Oil in a laboratory vacuum pump is changed by the user, who opens a port low on the front cover. This part closes that port.

- Port: M10 × 1, right through 10 mm of cast aluminium, axis horizontal and 13 mm above the bench.
- A 10 × 1.5 mm O-ring lies in a recess 13 mm across and 1.15 mm deep in the port's outer face. The part must cover the recess and press the ring flush.
- It is opened and closed by hand, without tools, many times over the pump's life.
- Inside: mineral oil up to 90 °C, at most 0.1 bar above the room.
- Outside: the finger grip should stand clear of the port's face.
- 1,000 a year.

A hand-tightened plug needs a soft seal, a smooth thread and a good grip. Brass C360 turns quickly and runs in aluminium without galling. Nickel plating keeps it clean to the touch. It is a pure turned part, machined on one lathe.

The stub is 12 mm long, so the thread reaches right through the port. A 2 mm relief under the head lets the shoulder come down flat. That shoulder is 15 mm across and covers the 13 mm recess. The O-ring is squeezed from 1.5 to 1.15 mm, or 23%, and metal then meets metal, so a strong hand cannot crush it.

The shoulder continues as a neck 5 mm long. It carries the 19 mm rim clear of the cover so that fingers reach round it. Under the rim only 3.5 mm is left to the bench, so the pump's front is first brought to the bench's edge, where a tray can also catch the oil. The rim is 4.5 mm thick and knurled, though drawn smooth. Its front has a recess, 16 mm across and 0.5 mm deep, for a warning label.

Brass carries the oil's heat to the rim. Just after a run the rim can be close to 90 °C and burns bare fingers, as does the oil that follows. The plug doesn't prevent this, so it carries a warning where the hand reaches for it. A round polyester label, 15 mm across and 0.1 mm thick, is stuck in the recess after plating, where the edge shields it from rubbing. It shows the hot-surface sign, ISO 7010 W017, and the words "Open below 50 °C". It is ordered with an adhesive for mineral oil and 100 °C. The tightened plug can leave the sign at any angle, but it can still be read. The writer of the pump's manual is asked to tell the user the same: switch off and let the pump cool below 50 °C before opening the port.

The model, in CadQuery:

```python
"""Drain plug, drawn upright: z = 0 is the port's outer face, and +z points out of the port toward the user."""

import cadquery as cq

PORT_D = 10
PORT_L = 12
DRAIN_D, DRAIN_NECK, DRAIN_L, DRAIN_RECESS = 19, 5, 9.5, (16, 0.5)


def port_stub(length=PORT_L, d=PORT_D):
    """Profile of a threaded stub under z = 0, with its chamfer and relief."""
    r = d / 2
    return [(r - 0.7, -length), (r, 0.7 - length), (r, -2), (r - 0.7, -2), (r - 0.7, 0)]


DRAIN = [(7.5, 0), (7.5, DRAIN_NECK), (DRAIN_D / 2, DRAIN_NECK), (DRAIN_D / 2, DRAIN_L - 0.6), (DRAIN_D / 2 - 0.6, DRAIN_L)]

# the knurled rim is drawn smooth, and its recess without the 15 mm hot-surface label
plug = (
    cq.Workplane("XZ")
    .polyline([(0, -PORT_L), *port_stub(), *DRAIN, (0, DRAIN_L)])
    .close()
    .revolve(360, (0, 0), (0, 1))
    .faces(">Z")
    .workplane(origin=(0, 0, DRAIN_L))
    .hole(*DRAIN_RECESS)
)

result = plug
```
